If the lifting chains fail, a falling saddle lands on a rack that stands on two hydraulic absorbers. Please design the seat that carries one absorber on the steel column. Two per machine, 120 a year.

Datum: the column's flat front face, its upright centre line, and the level of the absorber's foot. The absorber is a tube 33 mm across and 120 mm long. Its axis is 23 mm in front of the face and 46 mm to one side of the centre line. A return spring, 43 mm outside, surrounds it and rests 20 mm above its foot.

The sliding rack fills 12.5 mm either side of the centre line. On the saddle's back, a motor lead and a cable clamp pass 53 mm in front of the face, and a switch 59 mm. The absorber pushes down with up to 8.5 kN.

The seat has two levels to offer: a floor for the absorber and, 20 mm higher, a ledge for the spring. A block with a blind pocket gives both.

It is sawn from S235 flat bar, 46 × 50 mm and 40 mm high, and welded to the column down both sides and along the underside, with a 4 mm throat. The top edge stays free of weld, as the spring stands only 1.5 mm from the column there. The pocket is 33.5 mm wide and 20 mm deep, drilled with a flat floor, so the tube drops in and can't slide sideways. The rim round it carries the 43 mm spring. Another 20 mm of steel remains under the absorber.

At the column, 8.5 kN × 23 mm = 196 N m acts on a root 50 mm wide and 40 mm high, about 15 MPa in the block. The welds carry more. The two side welds alone have 2 × 4 × 40² / 6 = 2,133 mm³, which gives 92 MPa, and the shear adds 8,500 / (2 × 4 × 40) = 27 MPa. Together that is 96 MPa, under half of the 208 MPa or so that a fillet weld on S235 may take.

The block reaches 46 mm out, 7 mm short of the passing lead and clamp and 13 mm short of the switch. Its inner side is 21 mm from the centre line, which clears the rack by 8.5 mm; the weld on that side, 5.7 mm wide, still clears it by 2.8 mm.

The part in CadQuery (millimetres):

```python
"""Absorber seat. X points out from the column and Z up. The origin is the middle of the underside:
23 mm in front of the column's face, 46 mm beside its centre line and 20 mm below the absorber's foot."""

import cadquery as cq

ABSORBER_SEAT = (46, 50, 40)
ABSORBER_POCKET = (33.5, 20)


def make_absorber_seat():
    return (
        cq.Workplane("XY")
        .box(*ABSORBER_SEAT, centered=(True, True, False))
        .faces(">Z")
        .workplane()
        .hole(*ABSORBER_POCKET)
    )


result = make_absorber_seat()
```
